- Purpose: a side port on a vertical vacuum pipe, to which a gauge or small valve is clamped.
- Datum: the pipe's axis. The pipe's hub has a flat at 25 mm, with a socket 19.25 mm across whose floor lies at 23 mm. A 16 mm hole leads on inward.
- Outer end: a KF16 flange to ISO 2861. Its clamp is 16 mm wide, centred 2 mm beyond the flange's face.
- A heating jacket surrounds the pipe out to a radius of 52 mm. The clamp must come off with the jacket in place.
- The heaviest instruments hang out sideways and bend the port at the hub with 1.5 N·m.
- Inside: vacuum and reactive vapours, at 80 °C.
- 80 a year.

The jacket sets the length. With the flange's face 60 mm from the pipe's axis, the clamp begins at 54 mm and clears the jacket by 2 mm. From the socket's floor at 23 mm, that makes the stub 37 mm long.

The tube is 19 mm outside, to enter the socket, and 16 inside, to continue the hole without a step. The 1.5 mm wall has a section modulus of 335 mm³, so 1.5 N·m causes only 4.5 MPa.

I turn flange and tube in one piece from 316L bar. A bought flange welded to a tube would add a second vacuum weld to each port. The back of the flange slopes at 15 degrees for the clamp and runs into the tube with a 2 mm radius. Stub and pipe are electropolished before they are welded, which leaves a surface that is easy to pump clean. The weld runs round the outside, so the 0.125 mm gap in the socket stays open to the vacuum, and polishing afterwards would leave acid in it. Argon inside the pipe keeps the weld from scaling the polished bore.

CAD program (build123d, mm):

```python
"""Gauge stub. The origin is the middle of the flange's face, and z points outward: the pipe's axis lies at z = -60."""

import math
from functools import cache
from build123d import *

PUMP_BORE = 38
KF = {16: (30, 17.2, 19, 16), 40: (55, 41.2, 42, PUMP_BORE)}  # ISO 2861: flange, recess, tube, bore
KF_RIM = 3
STUB_L = 60
STUB_SEAT = 23


def outline(points, plane=Plane.XY):
    """A polygon; a third number rounds that corner."""
    with BuildSketch(plane) as sketch:
        corners = [point[:2] for point in points]
        area = sum(a[0] * b[1] - a[1] * b[0] for a, b in zip(corners, corners[1:] + corners[:1]))
        Polygon(*(corners if area > 0 else corners[::-1]), align=None)
        for u, v, radius in (point for point in points if len(point) > 2):
            fillet(sketch.vertices().sort_by_distance((u, v, 0))[0], radius)
    return sketch.sketch


def turned(profile, place=Location(), mode=Mode.ADD):
    """A profile of (radius, height) revolved about the z axis of place."""
    revolve(outline(profile, Plane(place * Plane.XZ.location)), Axis(place.position, Plane(place).z_dir), mode=mode)


def kf_profile(size, face=0, way=1):
    """An ISO 2861 flange from its bore round to its tube, with its face at this height, looking up (1) or down (-1)."""
    flange, recess, tube, inside = KF[size]
    root = KF_RIM + (flange - tube) / 2 * math.tan(math.radians(15))
    return [(r, face - way * depth, *radius) for r, depth, *radius in ((inside / 2, 2.5), (recess / 2, 2.5), (recess / 2, 0), (flange / 2, 0), (flange / 2, KF_RIM), (tube / 2, root, 2))]


def kf_port(size, place, length):
    """A flange that looks along the z axis of place, on a tube of that length."""
    turned([*kf_profile(size), (KF[size][2] / 2, -length), (KF[size][3] / 2, -length)], place)


@cache
def make_gauge_stub():
    with BuildPart() as stub:
        kf_port(16, Location(), STUB_L - STUB_SEAT)
    return stub.part


result = make_gauge_stub()
```
